An oven door has a sprung window, guided at each corner by a pillar round a stud. The pillar also sets the height of a retaining ring. When that ring is off for service, the window must stay in.

Datum: the door's inner face at the stud's axis.

- Stud: M6, 30 mm high, with a 7.5 mm flange 1 mm high.
- The pillar stands on a 1 mm sheet that has an 8.5 mm hole round the stud.
- The ring's underside is at 22 mm.
- The window's ear has an 11.5 mm hole. Its upper face moves between 13 and 18 mm.
- A coil spring of 11 mm inside diameter and a loose ring of 10 mm bore surround the pillar below the ear.
- From 15 mm up, nothing may reach beyond 9 mm from the axis.
- Loads: 30 N sideways, 10 N from the spring.
- Hot, dry, no lubricant.
- 1,600 a year, four per door.

The part must guide, space and retain, so it is a pillar with a head. I turn it from 303 stainless hexagon bar, which machines freely and doesn't rust where the ear rubs.

It is 21 mm long, from the sheet at 1 mm to the ring at 22 mm. The shank is 9.5 mm in diameter. That passes the 10 mm ring and the spring, covers the edge of the 8.5 mm hole, and gives the ear 1 mm of play each way.

The head is the bar's own hexagon, 13 mm across flats and 3 mm high. Its underside is at 19 mm, 1 mm beyond the ear's travel, so it works only when the retaining ring is off. It is wider than the ear's hole, takes a spanner, and its corners reach 7.5 mm from the axis.

The lower 12 mm is tapped M6, twice the diameter. Above that the hole is opened to 6.6 mm and clears the stud, so no more thread than needed has to be cut.

The model, in OpenSCAD:

```openscad
// Ring spacer. A pillar screwed on its stud. Its head keeps carrier and glass in the door while the ring is off.
// Its foot is z = 0, which lies 1 mm above the door's inner face; the head is up.

$fn = 96;
eps = 0.01;

M6 = 6;
M6_CLEAR = 6.6;
MESH_T = 1;
GASKET_T = 2;
DRAW = 2;
FLOAT = 1.5;
GLASS_T = 12;
CARRIER_T = 1;
CUSHION_T = 1;
CARRIER_Z = MESH_T + FLOAT;  // this and the next three are heights above the door's inner face
GLASS_Z = CARRIER_Z + CARRIER_T + CUSHION_T;
GASKET_Z = GLASS_Z + GLASS_T;
RING_Z = GASKET_Z + GASKET_T + DRAW + FLOAT;
SPACER_D = 9.5;
SPACER_L = RING_Z - MESH_T;
SPACER_FLATS = 13;
SPACER_HEAD = 3;
SPACER_TAP = 12;

module disc(d, z0, z1) {
    translate([0, 0, z0])
        cylinder(d = d, h = z1 - z0);
}

module bore(d, z0, z1) {
    disc(d, z0 - eps, z1 + eps);
}

// An outline of [diameter, z], revolved about z.
module turned(outline) {
    rotate_extrude()
        polygon([for (p = outline) [p[0] / 2, p[1]]]);
}

// A hole up along z that ends in the drill's point.
module blind(d, depth, point = 118) {
    turned([
        [0, -eps],
        [d, -eps],
        [d, depth],
        [0, depth + d / 2 / tan(point / 2)]
    ]);
}

// A hexagon with its corners chamfered at both ends.
module hexagon(flats, z0, z1) {
    edge = min(0.07 * flats, (z1 - z0) / 4);
    intersection() {
        translate([0, 0, z0])
            cylinder(d = flats / cos(30), h = z1 - z0, $fn = 6);
        turned([
            [0, z0],
            [0.96 * flats, z0],
            [1.2 * flats, z0 + edge],
            [1.2 * flats, z1 - edge],
            [0.96 * flats, z1],
            [0, z1]
        ]);
    }
}

module pillar() {
    difference() {
        union() {
            disc(SPACER_D, 0, SPACER_L);
            hexagon(SPACER_FLATS, SPACER_L - SPACER_HEAD, SPACER_L);
        }
        bore(M6, 0, SPACER_L);
        translate([0, 0, SPACER_L])
            rotate([180, 0, 0])
                blind(M6_CLEAR, SPACER_L - SPACER_TAP);
    }
}

pillar();
```
